- One of two opposed fingers of a robot's gripper. It must hold straps and wires at the tip, and pipes that lie across it.
- Datum: first link pin; x away from the opposite finger, y toward the tip, z across the finger from its mid-plane.
- Two parallel links, 5.8 thick, swing on pins at (0, 0) and (18, -14). Both lie against one face, at z = -11.
- Pins: shoulder screws of 6 mm diameter, whose shoulders enter the finger by 4, with M5 threads 9.5 long.
- Rubber pads, 12 x 28 x 5, are bonded on. At the tip their gripping face lies at x = -8.
- Grip force: 300 N shut, 460 N wide open. Objects weigh up to 12 kg.
- Mud, rain and knocks.
- Made 60 times a year.

Knocks and small threads under load favour 7075, milled from plate. The same part serves both sides when turned round.

The gripping side has two zones. The outer 12 mm is flat for straps and wires and takes one pad. Below it lies a shallow V with two 14 mm flanks, each tilted by 20°, with a pad on each, so a pipe in its middle rests on both. The V doesn't centre a pipe by itself: a pipe slides down the flanks only where friction is below tan 20° = 0.36, and dry rubber has 0.5 or more. The operator must line the V up with the pipe before closing the jaws. The finger is 28 mm wide, as long as the pads.

At the root it narrows to 22 mm, so the links lie beside it on their face at z = -11. The pin holes are blind: a 6 mm seat 4 mm deep for each shoulder, then M5.

With 460 N on the tip pad, 42 mm from the pin, the section at the V's root sees 460 x 19.5 = 9.0 N m. It is 28 x 18 mm, which gives about 6 MPa. Pads and pins set the size, not strength. The back slopes in toward the tip, so it fits into narrow gaps.

The model, in build123d:

```python
"""Finger."""

from math import cos, radians, sin
from types import SimpleNamespace as Sizes
from build123d import *

PITCH = {3: 0.5, 4: 0.7, 5: 0.8, 6: 1, 8: 1.25, 10: 1.5, 12: 1.75}
GRIP = Sizes(pivot=(25, 180), offset=(18, -14), link=92, lever=24, lever_angle=-12, plate=22, link_t=6, finger=48, inset=8, opening=200, squeeze=4, nut=(32, 20))
JAW = Sizes(w=28, start=8, vee_at=22.5, flank=14, slope=20, pad=(12, 28, 5))  # a flat tip for straps and wires, and a cross V for pipes
PIN_SINK = 4
DOWN = (Align.CENTER, Align.CENTER, Align.MAX)


def polar(r, angle, about=(0, 0)):
    return about[0] + r * cos(radians(angle)), about[1] + r * sin(radians(angle))


def below(z, points=((0, 0),)):
    return [Pos(*p, z) * Rot(180, 0, 0) for p in points]


def slab(size, z0, z1, r=0.0, at=(0, 0), mode=Mode.ADD):
    with BuildSketch(Plane.XY.offset(z0)) as outline:
        with Locations(at):
            RectangleRounded(*size[:2], r) if r else Rectangle(*size[:2])
    extrude(outline.sketch, z1 - z0, mode=mode)


def drilled(places, d, depth):
    with Locations(*places):
        Cylinder(d / 2, depth, align=DOWN, mode=Mode.SUBTRACT)


def tapped(places, m, depth):
    """A blind thread, with the tap drill three pitches deeper."""
    drilled(places, m, depth)
    drilled(places, m - PITCH[m], depth + 3 * PITCH[m])


def pin_seats(places):
    """Both links of a finger lie on one face, so that their forces stay in one plane."""
    tapped(places, 5, PIN_SINK + 11)
    drilled(places, 6, PIN_SINK)


JAW_FACE = JAW.pad[2] - GRIP.inset
VEE_ROOT = (JAW_FACE + JAW.flank * sin(radians(JAW.slope)), JAW.vee_at)

dx, ds = GRIP.offset
near, far = (polar(JAW.flank, s * (90 + JAW.slope), VEE_ROOT) for s in (-1, 1))
with BuildPart() as finger:
    with BuildSketch() as outline:
        Polygon((-5, -8), (dx - 5, ds - 8), (dx + 7, ds - 8), (dx + 7, JAW.start + 4), (8, GRIP.finger), (JAW_FACE, GRIP.finger), far, VEE_ROOT, near, (-5, 3), align=None)
        fillet([v for v in outline.vertices() if v.X > 0 or v.Y < 0], 4.5)
    extrude(amount=JAW.w / 2, both=True)
    for s in (-1, 1):  # the links lie beside the root
        slab((80, 40), s * GRIP.plate / 2, s * JAW.w / 2, at=(0, JAW.start - 20), mode=Mode.SUBTRACT)
    pin_seats(below(-GRIP.plate / 2, [(0, 0), GRIP.offset]))

result = finger.part
```
